We need the body of the outlet valve in a hand-pumped reagent dispenser. Distances are from the flat floor of its port in the pump's valve block.

The port is 12 mm deep, with an 11 mm core and an M12 × 1 thread in its outer 9 mm. On its floor lies a loose valve seat: a flange 10.7 mm across and 1.2 mm thick, then a 7.68 mm body up to 4 mm. The valve must hold this seat down tightly. A 5 mm ceramic ball rests on it, then come a 3.9 mm spring and a second 5 mm ball. A 1.5 mm pin from the spout holds the second ball's far side at 22.9 mm. With the spout off, this ball must move 1.2 mm and shut the outlet.

The spout's socket has a 9.2 mm sealing bore, which starts at 23 mm; up to 22 mm the socket is at least 9.7 mm wide. Its mouth stops at 17.5 mm and its floor is at 27 mm.

Acids, ethanol and bleach at 1.2 bar; steam at 121 °C. Users unscrew it for cleaning. Yearly need: 20,000.

One hollow body has to clamp the seat, guide two balls and plug into the spout. PFA resists the reagents and, unlike PTFE, can be injection moulded. Two halves form the thread and hexagon; a core from each end forms the bore, and one also forms the sealing nose, so no seam crosses it.

The inner end presses on the seat's flange at 1.2 mm. Its 7.6 mm recess grips the seat by 0.08 mm and ends at 4.3 mm, so the 4 mm seat doesn't bottom and the flange takes the clamping.

The bore is 7 mm, with four ribs that guide the balls with 0.2 to 0.3 mm to spare, and liquid flows between them. It ends in a 90° cone, on which the second ball shuts a 3.2 mm outlet. Round the pin, 8.0 − 1.8 = 6.2 mm² stays open.

A 10 mm hexagon takes the spanner and stops the spout's socket. The nose beyond is 9.5 mm at its end, 0.3 mm tight in the socket.

CAD program (CadQuery, mm):

```python
"""Discharge valve."""

import cadquery as cq

DRAFT = 0.6
PLAY = 0.3  # room along the axis beyond the seat's end
PORT_D = 12
PORT_CORE = 11
PORT_DEPTH = 12
SPIGOT_L = 4
BALL, CHAMBER, VALVE_L, NOSE_D, NOSE_L, SEAT_D, SEAT_L = 5, 7, 25.5, 9.5, 8, 7.6, 4
VALVE_HEX = 10
OUTLET_D = 3.2
OUTLET_L = 2
SEAT_FLANGE = 1.2


def spin(*points):
    """Revolves an outline of (radius, height) points."""
    return cq.Workplane("XZ").polyline(points).close().revolve(360, (0, 0, 0), (0, 1, 0))


def prism(*points, half):
    """Extrudes an outline of (x, z) points to both sides."""
    return cq.Workplane("XZ").polyline(points).close().extrude(half, both=True)


def hexagon(across_flats, low, high):
    return (
        cq.Workplane("XY", origin=(0, 0, low))
        .polygon(6, across_flats, circumscribed=True)
        .extrude(high - low, taper=DRAFT)
        .rotate((0, 0, 0), (0, 0, 1), 30)
    )


start, r, throat, socket = SPIGOT_L, CHAMBER / 2, VALVE_L - OUTLET_L, SEAT_L + PLAY
cone = throat - (r - 0.2 - OUTLET_D / 2)

body = spin(
    (0, SEAT_FLANGE),
    (PORT_CORE / 2 - 0.1, SEAT_FLANGE),
    (PORT_CORE / 2 - 0.1, start),
    (PORT_D / 2, start + 0.6),
    (PORT_D / 2, PORT_DEPTH + 0.5),
    (NOSE_D / 2 + 0.1, PORT_DEPTH + 0.5),
    (NOSE_D / 2 + 0.1, VALVE_L - NOSE_L),
    (NOSE_D / 2, VALVE_L - 1),
    (NOSE_D / 2 - 0.4, VALVE_L),
    (0, VALVE_L),
)
bore = spin(
    (0, 0),
    (SEAT_D / 2, 0),
    (SEAT_D / 2, socket),
    (r, socket),
    (r - 0.2, cone),
    (OUTLET_D / 2, throat),
    (OUTLET_D / 2, VALVE_L),
    (0, VALVE_L),
)
ball_guide = prism(
    (BALL / 2 + 0.2, cone + 0.7),
    (BALL / 2 + 1.3, cone + 0.7),
    (BALL / 2 + 1.3, socket),
    (BALL / 2 + 0.3, socket),
    half=0.5,
)

result = body.union(hexagon(VALVE_HEX, PORT_DEPTH + 0.5, VALVE_L - NOSE_L)).cut(bore)
for angle in (45, 135, 225, 315):
    result = result.union(ball_guide.rotate((0, 0, 0), (0, 0, 1), angle))
```
